A hand lever on the front of a transformer tank works the high-voltage switch, and this plate behind it gives the lever its end stops and locking points. It sits on a steel boss with a spigot 40 mm in diameter and 6 mm high; the lever turns 0.3 mm in front of the spigot's face. Angles run anticlockwise from the right, seen from the front. The lever's arm, 24 mm wide, swings from −205° (closed) to −25° (open), and a 6 mm locking pin passes through it at radius 50 mm. Rubber sleeves 14 mm thick, on 8 × 16 mm dowel pins at radius 63 mm, stop it with about 900 N. An interlock slide needs an M5 screw 64 mm right and 20 mm up. There are 120 mm free on each side. One per station, 300 a year, in a damp cabinet.

Everything here is a hole in the right place, so the part is a flat plate, laser-cut from 6 mm S235. At that thickness it finishes flush with the spigot and leaves the lever free. S235 can be welded to the boss, round the spigot from the front. The bead must then be ground flush, or it would rub on the lever 0.3 mm away. Bare S235 would rust in the damp cabinet, so the plate is painted after welding, with its reamed seats and its thread masked.

- **Stops:** arm and sleeve touch when their centre lines are (24 + 14) / 2 = 19 mm apart. At radius 63 mm that is 17.6° beyond each end of the swing, at −222.6° and −7.4°. The seats are reamed 0.03 mm under 8 mm for a press fit.
- **Strength:** 900 N acts up to 8 mm from mid-plate. It presses on the seat with about 170 MPa at the edge, below yield.
- **Locking:** holes of 6.3 mm at −205° and −25° let a pin hold the lever closed or open.
- **Interlock:** one M5 thread.

The outline is 150 × 122 mm. It leaves about 11 mm or more from the centre of every hole to the edge. The central hole is 40.3 mm.

The model, in CadQuery:

```python
"""Stop plate. A locking pin goes through the load switch's lever, open or closed."""

from math import asin, cos, degrees, radians, sin
import cadquery as cq

SIDES = (-1, 1)


def polar(r, angle):
    return r * cos(radians(angle)), r * sin(radians(angle))


INDEX_T = 6
LEVER_W = 24
INDEX_R = 50
CRANK_SWING = 180
LOAD_CLOSED = -205
LEVER_ENDS = (LOAD_CLOSED, LOAD_CLOSED + CRANK_SWING)
STOP_D = 8
BUFFER_D = 14
BUFFER_R = 63
STOP_PINS = [
    polar(BUFFER_R, end + s * degrees(asin((LEVER_W + BUFFER_D) / 2 / BUFFER_R)))
    for s, end in zip(SIDES, LEVER_ENDS)
]
PIN_PRESS = 0.03  # undersize reamers for the dowel pins
INTERLOCK_RISE = 20
INTERLOCK_SCREW = (64, INTERLOCK_RISE)


def lever_plate(angles, top):
    return (
        cq.Workplane("XY", origin=(0, -66, 0))
        .box(150, top + 66, INDEX_T, centered=(True, False, False))
        .edges("|Z")
        .fillet(10)
        .copyWorkplane(cq.Workplane("XY"))
        .pushPoints([INTERLOCK_SCREW])
        .circle(5 / 2)
        .cutBlind(INDEX_T)
        .pushPoints([(0, 0)])
        .circle(40.3 / 2)
        .cutBlind(INDEX_T)
        .pushPoints([polar(INDEX_R, a) for a in angles])
        .circle(6.3 / 2)
        .cutBlind(INDEX_T)
        .pushPoints(STOP_PINS)
        .circle((STOP_D - PIN_PRESS) / 2)
        .cutBlind(INDEX_T)
    )


result = lever_plate(LEVER_ENDS, 56)
```
